We need a lid for the top light of a signal tower, 20,000 a year. It is put on by hand, turned 30° clockwise to lock, and must click there. Heights count from the joint plane, angles from the widest lug.

The light's rim is 64 mm across up to 5.1 mm, and 11.5 mm high in all. Four lugs at 90° reach 33.6 mm radius between 2.6 and 5.1 mm; three are 16 mm long, one 19 mm. A 2.5 mm O-ring sits on a 59.4 mm land at 8.8 mm. Inside the rim, which has a 56.4 mm bore, ribs 1 to 3 mm high stand in to 27 mm radius at about 49 and 229°. Circuit boards rise to 8.3 mm within 25 mm radius. Just below the joint, the light's wall bears a long mark at 120°, where the lid's own mark goes on, and a short one at 90°, where it locks.

Keep it within 80 mm across. Hands may apply 3 N·m, and someone may push it sideways with 100 N. It works at IP66, from -30 to +60 °C.

One black PC moulding does it all: lid, grip, seal bore, ledges and click. It is 72 mm across the collar and 14.5 mm high, with 180 shallow ribs for grip and a 2 mm top.

The seal bore is 63.4 mm, so the O-ring has a 2.0 mm gap and about 19% of squeeze after stretch. A tapered lead-in brings the ring into it.

Flared slots let the lugs in, one of them wider. Above the 2.5 mm ledges run tracks 2.6 mm high. These are undercuts, so they are milled after moulding with an 8 mm cutter, and their ends are round to suit.

Two fingers hang 11 mm from the ceiling inside the rim. They narrow from 9 to 3 mm and give 0.7 mm as they pass a rib. Taken as a plain strip, the root strain is 1.5 × 1.5 × 0.7 / 9.5² = 1.7%; the taper lowers it.

The part in CadQuery (millimetres):

```python
"""Cap."""

import math

import cadquery as cq

COLLAR_R, COLLAR_H, CONE_R, CONE_TOP = 36, 11, 35.5, 14.5
RIBS, RIB_DEPTH, RIB_TAPER = 180, 0.2, 0.15
CAP_TOP_R = 32
CAP_WALL = 2
TWIST = 30  # degrees to lock
LUG_FRONT, LUG_BACKS = 8, (11, 8, 8, 8)  # each lug's reach from its middle; the long one lets a collar on one way only
LUG_R = 33.6
PLAY = 0.2
TRACK_R, TRACK_H, LEDGE_H, ENTRY_LEAD = LUG_R + 0.15, 2.6, 2.5, 1
TRACK_TOP = LEDGE_H + TRACK_H
CUTTER_D, TRACK_END = 8, 8.2  # with no lifters in the moulds, the tracks are milled and end round, at this angle past a lug's middle
MARK_ANGLE, MARK_W, MARK_H = 90, 2, 0.4  # a collar's mark goes on over the long mark below and locks at the short one
SPIGOT_R = 32
SPIGOT_H = 11.5
SEAL_R, SEAL_BORE_R, SEAL_LEAD = 29.7, 31.7, 1.8  # 2 % of stretch, 19 % of squeeze and a lead-in of 13 degrees
DETENT_TOP = 3
FINGER_Z, FINGER_W, CLICK_W = 1.5, 9, 3  # a finger tapers to its tip, and its edges are bevelled
CAP_FINGER_ANGLE, CAP_FINGER = 45, ((26.3, 27.8), (26.55, 27.7))  # inner and outer face at root and tip; it gives 0.7 mm


def polar(r, angle):
    """The point at this radius and angle in degrees."""
    return r * math.cos(math.radians(angle)), r * math.sin(math.radians(angle))


def about_z(body, angle):
    """The body, turned about the Z axis."""
    return body.rotate((0, 0, 0), (0, 0, 1), angle)


def turned(*corners):
    """A body of revolution from its corners: (r, z), or (r, z, fillet radius)."""
    points = [c[:2] for c in corners]
    profile = cq.Sketch().polygon([*points, points[0]])
    for r, z, radius in (c for c in corners if len(c) == 3):
        profile = profile.reset().vertices(cq.selectors.NearestToPointSelector((r, z, 0))).fillet(radius)
    return cq.Workplane("XZ").placeSketch(profile.reset()).revolve(360, (0, 0, 0), (0, 1, 0))


def fluted(low, high, count, depth):
    """A cone between two rings (r, z), with V-grooves along it."""
    rings = []
    for r, z in (low, high):
        radii = (r, r * (1 - depth / low[0]))
        points = [(*polar(radii[k % 2], 180 * (k + 0.5) / count), z) for k in range(2 * count)]
        rings.append(cq.Wire.makePolygon(points, close=True))
    return cq.Workplane(obj=cq.Solid.makeLoft(rings, True))


def mark(radius, angle, top, length):
    """A raised line on a wall, from top downward."""
    line = (
        cq.Workplane(cq.Plane((radius, 0, top), (1, 0, 0), (0, 0, -1)))
        .polyline([(MARK_H, 0), (-MARK_H, MARK_W), (-MARK_H, -MARK_W)])
        .close()
        .extrude(length, taper=0.8)
    )
    return about_z(line, angle)


def finger(top, faces):
    """A detent finger that hangs from this height, at +x."""
    root, tip = faces
    sections = []
    for z, width, (inner, outer) in ((top, FINGER_W, root), (DETENT_TOP + 0.5, CLICK_W, tip), (FINGER_Z, CLICK_W, tip)):
        side = [(inner + 0.05, width / 2), (inner + 0.4, width / 2), (outer - 0.05, width / 4)]
        outline = [(outer, 0), *side[::-1], (inner, 0), *[(x, -y) for x, y in side]]
        sections.append(cq.Wire.makePolygon([(x, y, z) for x, y in outline], close=True))
    return cq.Workplane(obj=cq.Solid.makeLoft(sections, True))


def track():
    """The room over the ledge at +x, from a lug's entry to its end stop."""
    inner, middle = TRACK_R - CUTTER_D, (TRACK_END - TWIST) / 2
    return (
        cq.Workplane("XY", origin=(0, 0, LEDGE_H))
        .moveTo(*polar(TRACK_R, -TWIST))
        .threePointArc(polar(TRACK_R, middle), polar(TRACK_R, TRACK_END))
        .tangentArcPoint(polar(inner, TRACK_END), relative=False)
        .threePointArc(polar(inner, middle), polar(inner, -TWIST))
        .tangentArcPoint(polar(TRACK_R, -TWIST), relative=False)
        .close()
        .extrude(TRACK_H)
    )


def entry(back):
    """The slot through which the lug at +x enters a collar, flared at its mouth."""
    front, rear = LUG_FRONT + 2 * PLAY, -back - 2 * PLAY
    cone = cq.Workplane(obj=cq.Solid.makeCone(TRACK_R + 0.09, TRACK_R + 0.02, TRACK_TOP))
    slot = (
        cq.Workplane("YZ")
        .polyline([(front + ENTRY_LEAD, 0), (front + 0.05, ENTRY_LEAD), (front, TRACK_TOP),
                   (rear, TRACK_TOP), (rear - 0.05, ENTRY_LEAD), (rear - ENTRY_LEAD, 0)])
        .close()
        .extrude(COLLAR_R)
        .intersect(about_z(cone, 180))
    )
    return about_z(slot, -TWIST)


def collared(*top):
    """The cap's body with these upper corners, in one with its ribbed collar; inside are the lugs' entries and the seal's bore, which ends at a shoulder."""
    mouth = SPIGOT_R + PLAY
    body = (
        fluted((COLLAR_R - RIB_TAPER, 0), (COLLAR_R, COLLAR_H), RIBS, RIB_DEPTH)
        .union(turned((0, COLLAR_H), (CONE_R, COLLAR_H), *top))
        .union(mark(COLLAR_R, MARK_ANGLE, COLLAR_H, COLLAR_H))
        .cut(turned((0, 0), (mouth + 0.08, 0), (mouth - 0.04, TRACK_TOP), (SEAL_BORE_R + 0.04, TRACK_TOP + SEAL_LEAD),
                    (SEAL_BORE_R - 0.06, SPIGOT_H, 0.3), (0, SPIGOT_H)))
    )
    for k, back in enumerate(LUG_BACKS):
        body = body.cut(about_z(entry(back), 90 * k))
    return body


def cap_moulding():
    ceiling = CONE_TOP - CAP_WALL
    cap = collared((CAP_TOP_R, CONE_TOP, 2), (0, CONE_TOP)).cut(
        turned((0, SPIGOT_H), (SEAL_R + 0.5, SPIGOT_H), (SEAL_R - 0.5, ceiling, 1), (0, ceiling))
    )
    for angle in (CAP_FINGER_ANGLE, CAP_FINGER_ANGLE + 180):
        cap = cap.union(about_z(finger(ceiling, CAP_FINGER), angle))
    return cap


body = cap_moulding()
for k in range(len(LUG_BACKS)):
    body = body.cut(about_z(track(), 90 * k))

result = body
```
